A robot's wrist body is an open gear case. This part closes it, holds two bearings and joins it to the reducer that swings the wrist with up to 175 N m.

Datum: the swing axis and the joint with the wrist body; depths go away from the body. Angles run from rearward, turning up. In mm:

- Joint outline: radius 64 about the axis and radius 45 about the pinion axis, 52.5 away at 200°, with tangents.
- On the axis: a 6902 bearing (28 × 7), sealed on both sides, flush with the joint; its 15 shaft passes on.
- On the pinion axis: a taper bearing cup, 35 across, ending at depth 10.5 on a 0.3 shim. The shaft's nut is 25 across, the tab washer under it 28, and the shaft's end lies at 16.75.
- Reducer: face at depth 19, 110 across, with a 60 spigot 2.8 long. M4 screws, class 12.9, at radius 50: 0, 45, 90, 135, 170, 230, 270, 315°.
- Zero mark: the forearm, 2 behind the back face, has a notch at 90° for a 4 mm key; the plate's rim needs its mate.
- Grease inside, spatter outside; liquid gasket seals the joint.
- 400 a year.

Two bearing seats must keep the gears' centre distance, so both are bored from the joint side in one clamping, in a plate of 6061-T6. It is 19 mm thick, the distance between the two neighbours, and follows the joint's outline.

The 6902 seat is 27.99 mm and 7 mm deep, with a 22 mm hole behind it for the shaft. The cup's seat is 35.02 mm, so the cup can slide when shims set its preload; it is 10.8 mm deep with the shim. Behind it a 29.5 mm pocket clears the nut and its washer and stops 1.75 mm short of the back, which keeps the grease in.

Two 4 mm dowels and seven M4 screws hold the wrist body. Their heads bear 11.5 mm below the back face, so the reducer sits flat.

A recess 60.02 mm across and 3 mm deep centres the reducer. Eight M4 threads, at about 6 kN and a friction of 0.12, carry 8 × 6,000 × 0.12 × 0.05 = 288 N m, against 175.

The model, in CadQuery:

```python
"""Gear plate. The x axis is the swing axis: the joint with the wrist body lies at x = -73, the back at x = -92. y points rearward, z up."""

import math
import cadquery as cq


def polar(r, angle, centre=(0, 0)):
    return (centre[0] + r * math.cos(math.radians(angle)), centre[1] + r * math.sin(math.radians(angle)))


LEAD_IN = 1
N7 = 0.01
PITCH = {3: 0.5, 4: 0.7, 5: 0.8, 6: 1, 8: 1.25, 10: 1.5, 12: 1.75}  # ISO 261 coarse
TAP_DRILL = {3: 2.5, 4: 3.3, 5: 4.2, 6: 5, 8: 6.8, 10: 8.5, 12: 10.2}
CLEAR = {3: 3.4, 4: 4.5, 5: 5.5, 6: 6.6, 8: 9, 10: 11, 12: 13.5}  # ISO 273 medium
BEARINGS = {"6802": (15, 17.9, 24, 5), "6902": (15, 19.2, 28, 7)}  # bore, inner ring, outside, width
TAPER_OUTSIDE = 35
TAPER_WIDTH = 11.75
CONE_WIDTH = 11
MARK_WIDTH = 4  # each joint has a pair of milled notches, which a 4 mm key lines up at zero
WRIST_R = 64
HYPOID_R = 45
WRIST_JOINT = -73
PLATE_BACK = -92
J6_MODULE = 1.25
J6_PINION_TEETH = 34
J6_WHEEL_TEETH = 50
HYPOID_OFFSET = 18
J6_CENTRES = J6_MODULE * (J6_PINION_TEETH + J6_WHEEL_TEETH) / 2
HYPOID_ANGLE = 180 + math.degrees(math.asin(HYPOID_OFFSET / J6_CENTRES))
HYPOID_AT = polar(J6_CENTRES, HYPOID_ANGLE)  # y, z
HYPOID_BEARING = -50
WHEEL_LENGTH = 10
SHIM, SHIM_BORE = 0.3, 30  # shims behind the sliding cups and behind the ring gear are picked for mesh and preload
LOCKNUT, LOCK_WASHER = (15, 25, 5, 21), (28, 1, 4, 6)  # KM2: thread, outside, width, face; tab washer MB2: outside, thickness, width of a tab, the inner tab's reach from the axis
WHEEL_HUB = HYPOID_BEARING - TAPER_WIDTH
PINION_END, REAR_CUP = WHEEL_LENGTH + CONE_WIDTH - WHEEL_HUB, WHEEL_HUB - WHEEL_LENGTH - TAPER_WIDTH
PINION_TIP = PINION_END + LOCK_WASHER[1] + LOCKNUT[2] + 1
J5_OUTPUT_BOLTS, J5_SPIGOT, J5_SPIGOT_DEPTH = [polar(50, a) for a in (0, 45, 90, 135, 170, 230, 270, 315)], 60, 3
PLATE_SCREW_SEAT = WRIST_JOINT - 7.5
PLATE_SCREWS = [*(polar(57, a) for a in (292.5, 337.5, 22.5, 67.5, 112.5)), polar(39.5, HYPOID_ANGLE - 60, HYPOID_AT), polar(39.5, HYPOID_ANGLE + 50, HYPOID_AT)]
PLATE_DOWELS, PLATE_DOWEL = [polar(58, 10), polar(39.5, HYPOID_ANGLE - 5, HYPOID_AT)], 4
CUP_DEPTH = WRIST_JOINT - REAR_CUP + SHIM
THICKNESS = WRIST_JOINT - PLATE_BACK


def drilled(plane, points, way, d, depth, core, deep, point=20):
    """Holes of diameter d to `depth`, drilled on at diameter `core` to `deep`. way: 1 towards +x, -1 towards -x; point: the slope of the drill's point."""
    tip = deep + core / 2 * math.tan(math.radians(point))
    profile = [(0, 0), (d / 2, 0), (d / 2, depth), (core / 2, depth), (core / 2, deep), (0, tip)]
    tool = (
        cq.Workplane("XZ")
        .polyline([(r, way * h) for r, h in profile])
        .close()
        .revolve(360, (0, 0, 0), (0, 1, 0))
        .val()
    )
    return plane.pushPoints(points).eachpoint(lambda loc: tool.moved(loc), True)


front = cq.Workplane("YZ", origin=(WRIST_JOINT, 0, 0))
back = cq.Workplane("YZ", origin=(PLATE_BACK, 0, 0))

# two round ends joined by their common tangents
TANGENT = math.degrees(math.acos((WRIST_R - HYPOID_R) / J6_CENTRES))
plate = (
    back.moveTo(*polar(WRIST_R, HYPOID_ANGLE + TANGENT))
    .threePointArc(polar(WRIST_R, HYPOID_ANGLE + 180), polar(WRIST_R, HYPOID_ANGLE - TANGENT))
    .lineTo(*polar(HYPOID_R, HYPOID_ANGLE - TANGENT, HYPOID_AT))
    .threePointArc(polar(HYPOID_R, HYPOID_ANGLE, HYPOID_AT), polar(HYPOID_R, HYPOID_ANGLE + TANGENT, HYPOID_AT))
    .close()
    .extrude(THICKNESS)
)

# bearing seats and the output's spigot, each with a lead-in
plate = (
    plate.cut(front.circle((BEARINGS["6902"][2] - N7) / 2).extrude(-BEARINGS["6902"][3]))
    .cut(front.pushPoints([HYPOID_AT]).circle((TAPER_OUTSIDE + 0.02) / 2).extrude(-CUP_DEPTH))
    .cut(back.circle((J5_SPIGOT + 0.02) / 2).extrude(J5_SPIGOT_DEPTH))
    .edges("(<X or >X) and %CIRCLE")
    .filter(lambda e: e.IsClosed())
    .chamfer(LEAD_IN)
)

# clearance behind the bearings
plate = plate.cut(front.circle(22 / 2).extrude(-THICKNESS)).cut(
    front.pushPoints([HYPOID_AT]).circle((SHIM_BORE - 0.5) / 2).extrude(-PINION_TIP - 0.5 - WRIST_JOINT)
)

# screws and dowels to the wrist body
plate = (
    plate.cut(front.pushPoints(PLATE_SCREWS).circle(CLEAR[4] / 2).extrude(-THICKNESS))
    .cut(back.pushPoints(PLATE_SCREWS).circle(7.5 / 2).extrude(PLATE_SCREW_SEAT - PLATE_BACK))
    .cut(drilled(front, PLATE_DOWELS, -1, PLATE_DOWEL + 0.02, 6, PLATE_DOWEL + 0.02 - 0.2, 8))
)

# tapped holes for the output
plate = plate.cut(drilled(back, J5_OUTPUT_BOLTS, 1, 4, 9, TAP_DRILL[4], 9 + 4 * PITCH[4]))

# the zero mark, a notch from its closed end out into the air
plate = plate.cut(back.pushPoints([(0, WRIST_R + 1.5)]).slot2D(5 + MARK_WIDTH, MARK_WIDTH, 90).extrude(6))

result = plate
```
